Rear face of the dust drawer in a round robot vacuum; it continues the robot's outside and houses the drawer's latch. In mm: x behind the robot's axis, z above the floor.

- Outside: radius 170 at z 20, leaning in 3° up to z 74, then a raised rim with its crest at 78.5, radius 162.5 to 164.5, and inner edge at radius 155.6.
- The robot's opening is 154 wide at its foot and 155.2 at the rim, above a lip at z 29.
- It is fixed for good to the bin's rear wall at x 146, which has two upright tongues 32 off centre, 1.6 proud, 2 wide at z 68 and 1.2 at z 29.5.
- The latch is 26 wide, x 146 to 165.2, z 31.5 to 53, and lifts 3. Its tooth, 14 wide, points down.
- A 6 mm spring stands on the latch at x 150 and needs a seat at z 64.
- The catch of the bin's lid hangs behind the bin's rear wall, at y 23 and 10 wide, down to z 55.5 and out to x 148.7. It hooks in at z 58.5 and needs 1 mm more behind it to spring open.
- A finger lifts the latch and draws the drawer out; gaskets push back with 10 N as it is shut.
- 60,000 a year.

The outside is given, so the work lies behind it. A 2 mm ABS skin follows the robot's wall. The rim is 1.3 thick at its inner edge and 2 at its crest. The fascia is 153.4 wide at its front edge; with the draft of both parts it is 0.55 clear of the opening on each side at the lip, and 1 at the rim.

Its foot starts 0.2 above the lip's height and rises with the draft, so it clears the lip by 0.55 in the middle and 0.35 at the ends. Without those 0.2 the ends would have only 0.15. Welded on that much too low, the fascia would butt against the lip and keep the drawer from shutting.

Two upright walls, 26.6 apart, guide the latch. Ledges below carry it at rest, with a gap of 14.6 between them for the tooth. A cross wall at z 56 stops it after 3 mm of lift, and another at z 64 seats the spring between two small ribs. An opening 22 wide lets the finger in.

Ribs run forward from the skin, at least 3 mm below the lid's catch and clear of the space behind it, to the bin's wall. Two slots there take the tongues, with about 0.1 play, and locate the fascia sideways while it is welded on; they don't hold its height, which the welding fixture must set. ABS welds well to an ABS bin, and a weld leaves no screws to see.

All these walls point along the drawer's travel, so the moulding draws off to the rear, with 0.6° of draft.

They are 1.1 to 1.2 thick where they meet the 2 mm skin, about 60 % of it. As thick as the skin, they would show as sink marks on the outside. The draft leaves about 0.8 at the bin.

The mould's core can't reach up under the rim's crest, which would be 3.3 thick if it were left solid, and sink too. So it is hollowed from below to 2, by a lifter that slides down out of the hollow as the part is pushed off the core. The lifter has to drop just over 1 mm, and 10 are free under the rim.

CAD program (CadQuery, mm):

```python
"""Bin fascia."""

import math
import cadquery as cq

SIDES = (-1, 1)  # left, right


def about(middle, size):
    return middle - size / 2, middle + size / 2


WALL = 2
BACK_T = 1.3  # walls behind the skin; their draft leaves 1.2 or less where they meet it, so that they don't show as sink marks
DRAFT = 1
DEEP_DRAFT = 0.6
PLAY = 0.3
COVE, ROOT = 1, 0.3  # radii of the inside corners between walls, and at the roots of ribs and bosses
R, LEAN = 170, 3  # radius at the skirt's foot, and the lean of the side wall
SKIRT_Z = 20
SHOULDER_Z = 74
PANEL_Z = 77
CREST_Z = 78.5
RIM_R = 155.6
CREST_R = (162.5, 164.5)
LEDGE_Z = 75.1
DRAWER_Y, LIP_Z, BIN_Z = 77, 29, (29.5, 68)
BIN_X, BIN_CORNER = (48, 146), (136, 50)
LID_CATCH_Z = 58.5
LATCH_Y, LATCH_X, LATCH_Z, LATCH_LIFT, LATCH_SHELF, LATCH_SPRING_X = 13, (145.95, 165.2), (31.5, 53), 3, 64, 150
BIN_TONGUE_Y = 32


def skin_r(z):
    """Radius of the side wall at a height."""
    return R - (z - SKIRT_Z) * math.tan(math.radians(LEAN))


def block(x, y, z, draft=DEEP_DRAFT, r=0, on="YZ"):
    """A drafted block with the spans x and y at z[0], running to z[1]."""
    plan = cq.Sketch().rect(abs(x[1] - x[0]), abs(y[1] - y[0]))
    if r:
        plan = plan.vertices().fillet(r)
    return (
        cq.Workplane(on)
        .workplane(offset=z[0])
        .center(sum(x) / 2, sum(y) / 2)
        .placeSketch(plan)
        .extrude(z[1] - z[0], taper=draft)
    )


def turned(profile):
    """Revolves a side view about z, 40 degrees to each side. A point is (x, z), or (x, z, fillet)."""
    points = [p[:2] for p in profile]
    section = cq.Sketch().polygon(points + points[:1])
    for p in profile:
        if len(p) > 2:
            section = section.reset().vertices(cq.NearestToPointSelector((p[0], p[1], 0))).fillet(p[2])
    return (
        cq.Workplane("XZ")
        .placeSketch(section.reset())
        .revolve(80, (0, 0, 0), (0, 1, 0))
        .rotate((0, 0, 0), (0, 0, 1), -40)
    )


# Section of the side wall and raised rim, which continue the robot's
rim_profile = [
    (R, SKIRT_Z),
    (skin_r(SHOULDER_Z), SHOULDER_Z, 4),
    (CREST_R[1], CREST_Z, 2),
    (CREST_R[0], CREST_Z, 3),
    (RIM_R, PANEL_Z - 0.2),
    (RIM_R, LEDGE_Z + 0.4),
    (RIM_R + 2.7, LEDGE_Z + 0.3),
    (CREST_R[0] + 0.8, CREST_Z - WALL, ROOT),  # a lifter hollows the crest
    (skin_r(SHOULDER_Z - 1) - WALL, SHOULDER_Z - 1),
    (R - WALL, SKIRT_Z),
]


def within_skin(inset):
    """All that lies further in than inset from the side wall."""
    return turned([(0, 0), (skin_r(0) - inset, 0), (skin_r(100) - inset, 100), (0, 100)])


back, low, top = BIN_X[1] - 1, LATCH_Z[0] + 0.1 - BACK_T, LATCH_SHELF - 0.2 + BACK_T

fittings = block(about(0, 2 * LATCH_Y + 2), (LATCH_SHELF - 0.2, top), (R, back))
for side in SIDES:
    fittings = (
        fittings
        .union(block((side * (LATCH_Y + PLAY), side * (LATCH_Y + PLAY + BACK_T)), (low, top), (R, back)))
        .union(block((side * 7.3, side * (LATCH_Y + 1)), (low, LATCH_Z[0] + 0.1), (R, back)))
        .union(block((side * 3.2, side * (3.2 + BACK_T)), (LATCH_SHELF - 2.5, LATCH_SHELF + 1), (R, back)))  # seat of the spring
    )
    for z in (low + 4, LID_CATCH_Z - 7):
        fittings = fittings.union(block((side * (LATCH_Y + 0.6), side * (BIN_CORNER[1] - 2)), about(z, BACK_T), (R, back)))
fittings = fittings.union(
    block(about(0, 2 * LATCH_Y + 2), (LATCH_Z[1] + LATCH_LIFT, LATCH_Z[1] + LATCH_LIFT + BACK_T), (R, LATCH_SPRING_X + 7))
)  # upper stop of the latch
fittings = fittings.intersect(within_skin(WALL / 2))
fittings = fittings.cut(block(BIN_X, about(0, 2 * BIN_CORNER[1]), (BIN_Z[1], BIN_Z[0]), on="XY"))  # front of the bin
for side in SIDES:
    tongue = (
        cq.Workplane("YZ")
        .workplane(offset=back)
        .polyline([(side * BIN_TONGUE_Y + s * w, z) for s, w, z in ((-1, 0.7, BIN_Z[0]), (1, 0.7, BIN_Z[0]), (1, 1.1, BIN_Z[1]), (-1, 1.1, BIN_Z[1]))])
        .close()
        .extrude(BIN_X[1] + 1.8 - back, taper=DEEP_DRAFT)
    )
    fittings = fittings.cut(tongue)


def is_crossing(edge):
    """Inside corners along the latch's side walls; the spring's seat stays square."""
    middle = edge.Center()
    return (
        abs(edge.tangentAt(0.5).x) > 0.9
        and LATCH_Y < abs(middle.y) < LATCH_Y + 2
        and low + BACK_T / 2 < middle.z < top - BACK_T / 2
    )


def is_root(edge):
    """Edges at which the fittings meet the inside of the side wall."""
    p = edge.positionAt(0.5)
    return (
        abs(p.y) < BIN_CORNER[1]
        and LIP_Z + 1 < p.z < top + 1
        and abs(math.hypot(p.x, p.y) - (skin_r(p.z) - WALL)) < 0.01
    )


fascia = (
    turned(rim_profile)
    .intersect(block(about(0, 2 * (DRAWER_Y - PLAY)), (LIP_Z + 0.2, 90), (135, R + 1)))  # the foot clears the lip even if it is welded on a little low
    .union(fittings)
)
fascia = fascia.edges().filter(is_crossing).fillet(COVE)
fascia = fascia.edges().filter(is_root).fillet(ROOT)
fascia = fascia.cut(block(about(0, 2 * LATCH_Y - 4), (LATCH_Z[0] + 3, LATCH_Z[1] + 1), (LATCH_X[1] - 0.5, R + 1), -DRAFT, 3))

result = fascia
```
